Two per drone, 80 a year: the fixed housing that joins a tilting motor to its boom. Datum: the middle of the motor's seat when upright; x left, y aft, z up.

The boom, a 10 mm tube along y at z −20, ends at y 22 and has a cross hole for an M2.5 screw at y 29. The motor's rim, 40 mm across and 8.5 mm deep, is hollow under a 3 mm deck, from which the motor's screw heads stand 1.7 mm down, and its wall is open aft over 25 mm. It tilts 10° aft and 90° forward about an axis along x at y −4, z −14.5. Its ears, 5 mm in radius, lie beyond x −9.7 and 12.8.

A servo lies inside: case from x −8.7 to 8.1, y −8.5 to 15, z −18.5 to −10.5, output toward −x. A wedge of 1 in 6 clamps it from below, drawn by an M2 screw at y 11, z −25. The servo's lead leaves aft, at z −17, and runs on in the boom's 8 mm bore. A bearing's inner ring is screwed on at x 12.2.

Thrust is 9.5 N; the servo stalls at 0.52 N m. Hot motor, strong sun.

The boom's joint comes first. A 17 mm sleeve holds the tube over 27 mm. Thrust at the motor's axis gives 9.5 N × 35.5 mm = 0.34 N m at the socket's middle, or about 19 N in each half of the grip. A screw across a boss stops the boom from turning or pulling out.

The servo slides into a tunnel from its output side. The floor slopes for the wedge, which presses the case against the roof, so that a stall's 0.52 N m doesn't rock it. A groove lets the lead slide in too.

Opposite, a 4 mm hole takes an M3 insert that stands proud and touches only the bearing's inner ring. Both sides are cut back for the ears, and the front slopes to clear the rim at full tilt.

ASA bears sun and motor heat. The cup is printed on its top face, with supports under the sleeve and in the tunnel.

The model, in build123d:

```python
"""Front cup."""

import math
from functools import cache
from build123d import *

TUBE_D, TUBE_BORE = 10, 8  # the boom
INSERT_D = 4
M25_CLEAR = 2.8
MOTOR_Z, BOOM_Z = 61, 41
CUP = [(-8.8, 14.5, -13, 9), (-20, 12.2, -11, 8), (-33, 8.6, -7.4, 6), (-35, 7, -5.8, 4.5)]  # z, half width, front, corner radius
CUP_TOP = CUP[0][0]
CUP_FLOOR = CUP[-1][0]
CUP_BACK = 8
POST_HALF, POST_FRONT, POST_BACK = 12, 4.5, 20
SLEEVE_D, SLEEVE_END, SLEEVE_Z = 17, 49, BOOM_Z - MOTOR_Z
SOCKET_Y, CROSS_Y, CROSS_SEAT, SIGHT_Y, CROSS_BOSS = 22, 29, 7.5, 41, 12.5
TILT_Y = -4
TILT_Z = -14.5
TILT_AFT = 10
EAR_R = 5
TILT_SERVO_X, BEARING_X = -8.7, 12.2
WEDGE_Y = -6.5
WEDGE_T = 3
WEDGE_SLOPE = 1 / 6
WEDGE_HEAD_Y, WEDGE_SCREW, WEDGE_DRAW = 7, (11, -25), 1.8  # front of its head, y and z of its screw, room to draw it in
WEDGE_DROP = 0.6
LEAD_GROOVE = (1.5, 3.4)  # lets a servo's lead slide in with its case
SLIM_L, SLIM_W, SLIM_H, SLIM_END = 23.5, 8, 16.8, 4.5
SERVO_PLAY = 0.2  # round a case in its printed bay
ADD = Mode.ADD
CUT = Mode.SUBTRACT
LOW = (Align.CENTER, Align.CENTER, Align.MIN)
X, Y, Z = Vector(1, 0, 0), Vector(0, 1, 0), Vector(0, 0, 1)


def block(xs, ys, zs, mode=ADD):
    """A box between limits."""
    with Locations((sum(xs) / 2, sum(ys) / 2, sum(zs) / 2)):
        Box(*(abs(b - a) for a, b in (xs, ys, zs)), mode=mode)


def rod(start, way, d, length, mode=ADD, end_d=None):
    """A round boss or hole from a point along a direction; with end_d, a cone."""
    with Locations(Plane(origin=start, z_dir=way)):
        Cylinder(d / 2, length, align=LOW, mode=mode) if end_d is None else Cone(d / 2, end_d / 2, length, align=LOW, mode=mode)


def bore(start, way, d, length, lead=0.4):
    """A hole with a lead-in chamfer at its mouth."""
    rod(start, way, d, length, CUT)
    rod(Vector(start) - Vector(way) * 0.2, way, d + 2 * lead + 0.4, lead + 0.4, CUT, d - 0.4)


def lying_bore(start, way, d, length, up, crown=0.1):
    """A bore that is printed lying: its crown, toward `up`, is a blunt gable."""
    bore(start, way, d, length, 0.5)
    r, side = d / 2, d / 2 * math.sqrt(0.5)
    flat = 2 * side - r - crown
    extrude(outline(Plane(origin=start, x_dir=up, z_dir=way), [(side, -side), (r + crown, -flat), (r + crown, flat), (side, side)]), length, dir=way, mode=CUT)


def nut_pocket(start, way, flats, depth):
    with BuildSketch(Plane(origin=start, z_dir=way, x_dir=Y)) as hexagon:
        RegularPolygon(flats / 2, 6, major_radius=False)
    extrude(hexagon.sketch, depth, mode=CUT)


def outline(plane, points):
    return Face(Wire.make_polygon([plane.from_local_coords(p) for p in points]))


def across(x, z=0, roll=0):
    """A plane square to x, unless rolled: the sketch's own x runs aft."""
    return Plane(origin=(x, 0, z), x_dir=Y, z_dir=(math.cos(math.radians(roll)), 0, math.sin(math.radians(roll))))


def cup_sections(wall=0):
    sections = []
    for z, half, front, corner in CUP[:-1] if wall else CUP:
        with BuildSketch(Plane.XY.offset(z)) as section:
            with Locations((0, (front + CUP_BACK) / 2)):
                RectangleRounded(2 * (half - wall), CUP_BACK - front - 2 * wall, corner - wall)
        sections.append(section.sketch.face())
    return sections


@cache
def cup_skin():
    with BuildPart() as post:
        with BuildSketch(Plane.XY.offset(CUP_TOP)):
            with Locations((0, (POST_FRONT + POST_BACK) / 2)):
                RectangleRounded(2 * POST_HALF, POST_BACK - POST_FRONT, 4.5)
        extrude(amount=CUP_FLOOR + 1 - CUP_TOP)
        fillet(post.faces().sort_by(Axis.Z)[0].edges(), 3.5)
    with BuildPart() as sleeve:
        rod((0, POST_BACK - 4, SLEEVE_Z), Y, SLEEVE_D, SLEEVE_END - POST_BACK + 4)
        fillet(sleeve.edges().filter_by(GeomType.CIRCLE).sort_by(Axis.Y)[-1], 1.5)
        rod((-CROSS_BOSS, CROSS_Y, SLEEVE_Z), X, 8.5, 2 * CROSS_BOSS)
    with BuildPart() as cup:
        loft(cup_sections(), ruled=True)
        add([post.part, sleeve.part])
        lying_bore((0, SLEEVE_END, SLEEVE_Z), -Y, TUBE_D + 0.2, SLEEVE_END - SOCKET_Y, -Z)
        rod((-20, CROSS_Y, SLEEVE_Z), X, M25_CLEAR, 40, CUT)
    return cup.part


def cross_seats(way):
    """Seats for the head and the nut of the screw through the boom."""
    rod((way * CROSS_SEAT, CROSS_Y, SLEEVE_Z), way * X, 5, 6, CUT)
    nut_pocket((-way * CROSS_SEAT, CROSS_Y, SLEEVE_Z), -way * X, 5.2, 6)


TUNNEL_Y = (TILT_Y - SLIM_END - SERVO_PLAY, TILT_Y - SLIM_END + SLIM_L + SERVO_PLAY)
TUNNEL_Z = (TILT_Z - SLIM_W / 2 - 2 * SERVO_PLAY, TILT_Z + SLIM_W / 2)
WEDGE_TOP, WEDGE_FOOT = TILT_Z - SLIM_W / 2, WEDGE_SCREW[1] - 3.5


def wedge(xs, ys, mode):
    """The wedge under the tilt servo, or the ramp that it rides up."""
    ramp = [(x, WEDGE_TOP - WEDGE_T + (x - TILT_SERVO_X) * WEDGE_SLOPE) for x in xs]
    extrude(outline(Plane.XZ.offset(-ys[0]), [*ramp, (xs[1], WEDGE_TOP), (xs[0], WEDGE_TOP)]), ys[1] - ys[0], dir=Y, mode=mode)


def ear_recess(x, way):
    """Room for an ear through the whole tilt."""
    r = EAR_R + 0.4
    with BuildSketch(across(x)) as room:
        with Locations((TILT_Y, TILT_Z)):
            Circle(r)
            Polygon((-20, -r), (0, -r), (r, 0), (r + 15 * math.tan(math.radians(TILT_AFT + 2)), 15), (-20, 15), align=None)
    extrude(room.sketch, 10, dir=way * X, mode=CUT)


with BuildPart() as cup:
    add(cup_skin())
    cross_seats(1)
    with BuildSketch(across(-10)):  # sight windows: the boom is seen in its sleeve; it is home when the cross screw passes
        with Locations((SIGHT_Y, SLEEVE_Z)):
            SlotOverall(7, 4.5, rotation=60)
    extrude(amount=20, mode=CUT)
    # the tilt joint's seats
    block((-20, TILT_SERVO_X + SLIM_H), TUNNEL_Y, TUNNEL_Z, CUT)
    block((-20, 0), (TUNNEL_Y[1] - 1, TUNNEL_Y[1] + LEAD_GROOVE[0]), (TUNNEL_Z[0], TUNNEL_Z[0] + LEAD_GROOVE[1]), CUT)
    wedge((-20, TILT_SERVO_X + SLIM_H), (WEDGE_Y - SERVO_PLAY, TUNNEL_Y[1]), CUT)
    block((-20, TILT_SERVO_X + WEDGE_DRAW), (WEDGE_HEAD_Y - SERVO_PLAY, TUNNEL_Y[1]), (WEDGE_FOOT - WEDGE_DROP, WEDGE_TOP), CUT)
    rod((TILT_SERVO_X + WEDGE_DRAW, *WEDGE_SCREW), X, 3, 7.5, CUT)
    block((-4, TILT_SERVO_X + SLIM_H), (TUNNEL_Y[1] - 1, POST_BACK - 1.5), (SLEEVE_Z - 3, TUNNEL_Z[1]), CUT)
    rod((0, TUNNEL_Y[1], SLEEVE_Z), Y, TUBE_BORE, 10, CUT)
    ear_recess(TILT_SERVO_X - 0.6, -1)
    ear_recess(BEARING_X - 0.5, 1)  # the insert stands proud, and bears on the inner ring alone
    rod((0, TILT_Y, TILT_Z), X, INSERT_D, BEARING_X, CUT)
    extrude(outline(Plane.YZ, [(TILT_Y - 5.5, CUP_TOP + 0.5), (TILT_Y - 10, CUP_TOP - 4), (TILT_Y - 10, CUP_TOP + 0.5)]), 20, both=True, mode=CUT)

result = cup.part
```
